Behind an f/3 telescope, each of two detector units is bolted over a port. Its distance and tilt must be set one unit at a time, after focus has been measured.

What you have to fit:
- Port opening 204 x 92 mm, corners 7 mm on one port and 11 mm on the other. Datum: its centre.
- The unit's base plate, 244 x 104 mm with 6 mm corners.
- M4 screws at (±112, ±40).
- 4 mm dowels at (±112, -22), which locate base plate to port directly.
- A gap of 1 to 2 mm is provided between the two.

Focus must be right to about 0.02 mm. No light may pass between port and base. The unit weighs up to 3 kg and sees 15 g; port and base are of aluminium and cool to about 80 K. Two pieces a year, each fitted to its own unit.

At f/3, a height error of 0.02 mm blurs a star by 0.02/3 = 7 µm, so this piece is made to be ground. It is a flat aluminium frame, nominally 1.5 mm thick, the middle of the gap. It starts from stock over 2 mm thick and is ground to the height needed, or to a slight wedge for tilt.

It is milled in one closed piece with the base plate's outline and the port's opening, whose corners are 7 mm here, so that it juts into neither port. That gives 20 mm of width at the ends, where all the screws are, and 6 mm along the long sides, which is enough to shut out light. Four separate washers would set the height as well but leave the gap open.

All six holes are 4.5 mm, those for the dowels too. The dowels locate the base on the port, and the shim must not fight them. Aluminium keeps it in step with both neighbours as they cool.

The part in build123d (millimetres):

```python
"""Focus shim. Ground to suit, it sets one focal plane's focus and tilt without moving the other."""

import math
from collections import namedtuple
from build123d import *

TILT, HOUSING_AT = 8, (-30, 0, 490)
DICHROIC_AT = (-312, 597)
BACK_FOCUS = 124
RAY_LEAN, DECK_TILT, FOCUS_TILT = 12, 11, 20
GLASS_SHIFT = [(2, 3.95), (0, 0.45)]  # the dichroic and the filters move the long-wave and the short-wave focus aside and back
PORT, PORT_Z, BASE, BASE_T, BASE_SCREWS_AT = (204, 92), 42, (244, 104), 8, (112, 40)
FOCUS_SHIM_T, BASE_DOWELS_AT = 1.5, (112, -22)
NO_0, NO_2 = 1.524, 2.184  # the connectors' inch threads, 0-80 UNF and 2-56 UNC, with heads to ASME B18.3
CLEARANCE = {NO_0: 1.7, NO_2: 2.4, 2: 2.4, 2.5: 2.9, 3: 3.4, 4: 4.5, 5: 5.5, 6: 6.6, 8: 9, 10: 11}
SIDES = (-1, 1)
Screws = namedtuple("Screws", "d length grip places")  # each place: under the head, z out of the work


def sin(degrees):
    return math.sin(math.radians(degrees))


def cos(degrees):
    return math.cos(math.radians(degrees))


def step(point, angle, length):
    return (point[0] + length * cos(angle), point[1] + length * sin(angle))


def grown(outline, by):
    return tuple(size + by for size in outline)


def corners(x, y):
    return [(i * x, j * y) for i in SIDES for j in SIDES]


def z_of(place):
    return Plane(place).z_dir


TELESCOPE = Location(HOUSING_AT, (0, TILT, 0))
LOWER_TILT = FOCUS_TILT + 2 * DECK_TILT
LOWER_FOCUS = step(DICHROIC_AT, -90 - RAY_LEAN - 2 * DECK_TILT, BACK_FOCUS)
FOCAL_PLANES = [TELESCOPE * Location((0, *step(DICHROIC_AT, 90 + RAY_LEAN, BACK_FOCUS)), (FOCUS_TILT, 0, 0)) * Pos(0, *GLASS_SHIFT[0]),
                TELESCOPE * Location((0, *LOWER_FOCUS), (180 - LOWER_TILT, 0, 0)) * Rot(0, 0, 180) * Pos(0, *GLASS_SHIFT[1])]
BASE_Z = PORT_Z + FOCUS_SHIM_T
COVER_SEAT = BASE_Z + BASE_T


def each_plane(points, z, turn=0):
    return [plane * Location((x, y, z), (turn, 0, 0)) for plane in FOCAL_PLANES for x, y in points]


def mirrored(points):
    return [(s * x, y) for s in SIDES for x, y in points]


PORT_SCREWS = Screws(4, 16, BASE_T + FOCUS_SHIM_T, each_plane(corners(*BASE_SCREWS_AT), COVER_SEAT))


def oblong(outline):
    with BuildSketch() as sketch:
        RectangleRounded(2 * outline[0], 2 * outline[1], outline[2])
    return sketch.sketch


def panel(width, y0, y1, radius=0, x=0):
    with BuildSketch() as sketch:
        with Locations((x, (y0 + y1) / 2)):
            RectangleRounded(width, y1 - y0, radius) if radius else Rectangle(width, y1 - y0)
    return sketch.sketch


def discs(points, d):
    with BuildSketch() as sketch:
        with Locations(*points):
            Circle(d / 2)
    return sketch.sketch


def ring_of(outer, inner):
    with BuildSketch() as sketch:
        add(outer)
        add(inner, mode=Mode.SUBTRACT)
    return sketch.sketch


def layer(sketch, z0, z1, mode=Mode.ADD, frame=Location()):
    """Extrudes a sketch between two heights in the piece being built."""
    extrude(frame * Pos(Z=z0) * sketch, z1 - z0, dir=z_of(frame), mode=mode)


def port_outline(radius):
    return panel(PORT[0], -PORT[1] / 2, PORT[1] / 2, radius)


def plate_outline(size, radius, by=0):
    return oblong(grown((size[0] / 2, size[1] / 2, radius), by))


with BuildPart() as plate:
    layer(ring_of(plate_outline(BASE, 6), port_outline(7)), 0, FOCUS_SHIM_T)
    layer(discs(corners(*BASE_SCREWS_AT) + mirrored([BASE_DOWELS_AT]), CLEARANCE[PORT_SCREWS.d]), 0, FOCUS_SHIM_T, Mode.SUBTRACT)

result = plate.part
```
